An upright wall separates the wet bay of a plate washer from its dry console. Coordinates in mm: x right from the console's left side, y back, z up.
- Wet face at x 1.5. Base at z 15, roof at z 213.8, bezel at y 70, rear panel at y 335.5. Along the rear panel the base turns up to z 29.5, with its inner face at y 334.
- M3 fixings: base x 11.5, y 85/200/315; rear panel x 11.5, z 60/125/190; bezel x 24, z 204.
- M3 through the wall: bulkhead y 157, z 115/168; lift y 118, z 120/165; air pump (70 g) y 239/273, z 159; valve (200 g) y 227/265, z 122.
- M10 pressure sensor: y 216.5, z 156.
- Circuit boards on the dry side, M3, their backs at x 11.5: y 230/320, z 108/198; y 133/203, z 135/195.
- Leads cross at (y, z) 184, 115; 250, 88; 275, 88; 135, 32; 312, 32. Plugs measure 14 over their corners.
- M4 earth stud: y 320, z 82.
- Salt splashes; 300 a year.

The wall has to keep salt water on one side and carry light units on both, so one sheet without seams suits it: 1.5 mm DC01, laser-cut, folded and powder-coated. All holes are cut flat in one go. On the dry side a pad 14 mm across is masked from the powder round the earth stud, so that the tag's toothed washer bites into bare steel.

Flanges of 16 mm at bottom, top and rear stiffen the sheet and give the base and rear panel something to screw to. They all turn to the dry side. The wet face stays plain, and water running down it meets no ledge. At the front only a tab from z 185 to 209 is folded, which reaches the bezel's screw at x 24.

The sheet has to be cut free at the ends of its folds. If it simply stopped where the bends begin, notches 3 mm high would stay open over the base at the front (6 mm long) and at the rear (4.5 mm long) and under the front tab (3 mm long), and the wall's rear edge would end 3 mm short of the rear panel and 1.5 mm short of the base's turned-up edge. Salt water would splash through to the console. So the flat wall runs on past the folds, in a tongue at each lower corner and up to the tab, and the rear flange starts at z 30.25, just above the base's turned-up edge. There only slits of 0.75 mm remain, half the sheet's thickness, which the folds need. Neutral-cure silicone closes them; the assembly drawing must call for it before the console's cover goes on. Under the tab it must be struck off flush on the dry side, since the lift's splash shield passes 1.2 mm from the wall just below. The larger notches at the two top corners stay, since the console's cover folds down outside the wall to z 185.3 and covers them.

Holes of 4.2 mm take pressed-in nuts and standoffs, so the fitter needs no spanner behind the sheet. The air pump and the valve on the wet side are screwed through 3.4 mm holes from the dry side. The five lead holes are 18 mm wide: a 14 mm plug passes, and a split grommet closes round the leads.

CAD program (FreeCAD, mm):

```python
"""Partition."""

import FreeCAD as App
import Part
from FreeCAD import Vector

UP, AFT, RIGHTWARD = Vector(0, 0, 1), Vector(0, 1, 0), Vector(1, 0, 0)


def pair(half, middle=0):
    return (middle - half, middle + half)


CLEAR = {3: 3.4, 4: 4.5}
CLINCH = {3: (4.2, 6.3, 1.5), 4: (5.4, 7.9, 2.0)}  # shank, body, height
BACK = 337
FLOOR = 15
TOP = 215
SEAM = 70
BULKHEAD = 147
SHEET = 1.5
SKIN = 1.2
BEND_R = 1.5
FLANGE = 16
HOLE_IN = 10
GAP = 0.3
BEND = BEND_R + SHEET
SLIT = SHEET / 2  # at the folds' ends and toward the base; closed with silicone at assembly
UNDER, REAR, WALL = FLOOR - SHEET, BACK - SHEET, SKIN + GAP  # the base's underside, the rear panel's inside, the partition's wet face
TAB_Z, TAB_X = (185, 209), 24  # the partition's tab behind the bezel, and its screw
BOSS_HIGH_Z = 204
LIFT_Y = 84
PLATE_T = 8
UPRIGHT_Y = 30
TIE_Z = (120, 165)
AIR_PUMP_HOLE = 17
AIR_PUMP_AT, WASTE_VALVE_AT, GAUGE_AT = (256, 159), (246, 122), (216.5, 156)  # y, z
WASTE_HOLE = 19
STUD = (4, 12)
PORT_THREAD = 10
LEAD_GROMMET = (0, 18, 22)
CROSSINGS = {"bay": (184, 115), "pumps": (250, 88), "valves": (275, 88), "tray home": (135, 32), "tray motor": (312, 32)}  # y, z
PCB_INSET = 5
DRIVE_PCB, MAIN_PCB = (100, 100), (80, 70)
DRIVE_AT, MAIN_AT = (275, 153), (168, 165)  # y, z


def corners(size, at):
    return [Vector(WALL, y, z) for y in pair(size[0] / 2 - PCB_INSET, at[0]) for z in pair(size[1] / 2 - PCB_INSET, at[1])]


TIE_SEATS = [Vector(WALL, LIFT_Y + UPRIGHT_Y + PLATE_T / 2, z) for z in TIE_Z]
AIR_PUMP_SEATS, WASTE_VALVE_SEATS = ([Vector(WALL, y, at[1]) for y in pair(half, at[0])] for half, at in (
    (AIR_PUMP_HOLE, AIR_PUMP_AT), (WASTE_HOLE, WASTE_VALVE_AT)))
PARTITION_FOOT = [Vector(WALL + HOLE_IN, y, FLOOR) for y in (85, 200, 315)]
PARTITION_REAR = [Vector(WALL + HOLE_IN, REAR, z) for z in (60, 125, 190)]
BULKHEAD_SIDE = [Vector(WALL, BULKHEAD + HOLE_IN, z) for z in (115, 168)]
BEZEL_TIE = [Vector(TAB_X, SEAM, BOSS_HIGH_Z)]
BOARD_SEATS = corners(DRIVE_PCB, DRIVE_AT) + corners(MAIN_PCB, MAIN_AT)
PARTITION_UNITS = AIR_PUMP_SEATS + WASTE_VALVE_SEATS
PARTITION_GROMMETS = [Vector(WALL, y, z) for y, z in CROSSINGS.values()]
EARTHS = [Vector(WALL, 320, 82)]


def span(u, v):
    """A piece of the wall between two limits each way."""
    return Part.makeBox(SHEET, length(u), length(v), Vector(WALL, u[0], v[0]))


def fold(points, t, r=BEND_R):
    """The section of a sheet t thick that is folded square along points; it lies inside the folds."""
    points = [Vector(*p) for p in points]
    ways = [(b - a).normalize() for a, b in zip(points, points[1:])]
    first = (points[0], points[0] + ways[1] * t)
    last = (points[-1], points[-1] - ways[-2] * t)
    sides = []
    for start, end, radius in zip(first, last, (r + t, r)):
        side = []
        for p, a, b in zip(points[1:], ways, ways[1:]):
            centre = p + (b - a) * (r + t)
            bend = [centre - b * radius, centre + (a - b).normalize() * radius, centre + a * radius]
            side += [Part.LineSegment(start, bend[0]), Part.Arc(*bend)]
            start = bend[2]
        side.append(Part.LineSegment(start, end))
        sides.append(side)
    outer, inner = sides
    curves = [*outer, Part.LineSegment(*last), *inner[::-1], Part.LineSegment(*first)]
    return Part.Face(Part.Wire([c.toShape() for c in curves]))


def length(limits):
    return limits[1] - limits[0]


def holes(points, way, diameter):
    """Drills through the sheet at points."""
    return [Part.makeCylinder(diameter / 2, 2 * BEND, p - way * BEND, way) for p in points]


top, ends = TOP - SKIN, (SEAM + 2 * BEND, REAR - 2 * BEND)
rear = (UNDER + FLANGE + SLIT, top - 2 * BEND)  # from just above the base's turned-up edge

partition = span((SEAM + BEND, REAR - BEND), (FLOOR + BEND, top - BEND)).multiFuse([
    span((SEAM, SEAM + BEND), (FLOOR + BEND, TAB_Z[0] - SLIT)),
    span((SEAM, ends[0] - SLIT), (FLOOR + SLIT, FLOOR + BEND)),  # two tongues close the lower corners
    span((ends[1] + SLIT, REAR - SHEET - SLIT), (FLOOR + SLIT, rear[0] - SLIT)),
    fold([(WALL + FLANGE, ends[0], top), (WALL, ends[0], top), (WALL, ends[0], FLOOR), (WALL + FLANGE, ends[0], FLOOR)], SHEET).extrude(AFT * length(ends)),
    fold([(WALL + FLANGE, REAR, rear[0]), (WALL, REAR, rear[0]), (WALL, REAR - FLANGE, rear[0])], SHEET).extrude(UP * length(rear)),
    fold([(WALL, SEAM + FLANGE, TAB_Z[0]), (WALL, SEAM, TAB_Z[0]), (TAB_X + 6, SEAM, TAB_Z[0])], SHEET).extrude(UP * length(TAB_Z)),
]).removeSplitter()

partition = partition.cut(
    holes(PARTITION_FOOT, UP, CLINCH[3][0])
    + holes(PARTITION_REAR, AFT, CLINCH[3][0])
    + holes(BOARD_SEATS, RIGHTWARD, CLINCH[3][0])
    + holes(BULKHEAD_SIDE + PARTITION_UNITS + TIE_SEATS, RIGHTWARD, CLEAR[3])
    + holes(BEZEL_TIE, AFT, CLEAR[3])
    + holes(EARTHS, RIGHTWARD, STUD[0])
    + holes(PARTITION_GROMMETS, RIGHTWARD, LEAD_GROMMET[1])
    + holes([Vector(WALL, *GAUGE_AT)], RIGHTWARD, PORT_THREAD + 0.4)
)

result = partition
Part.show(result)
```
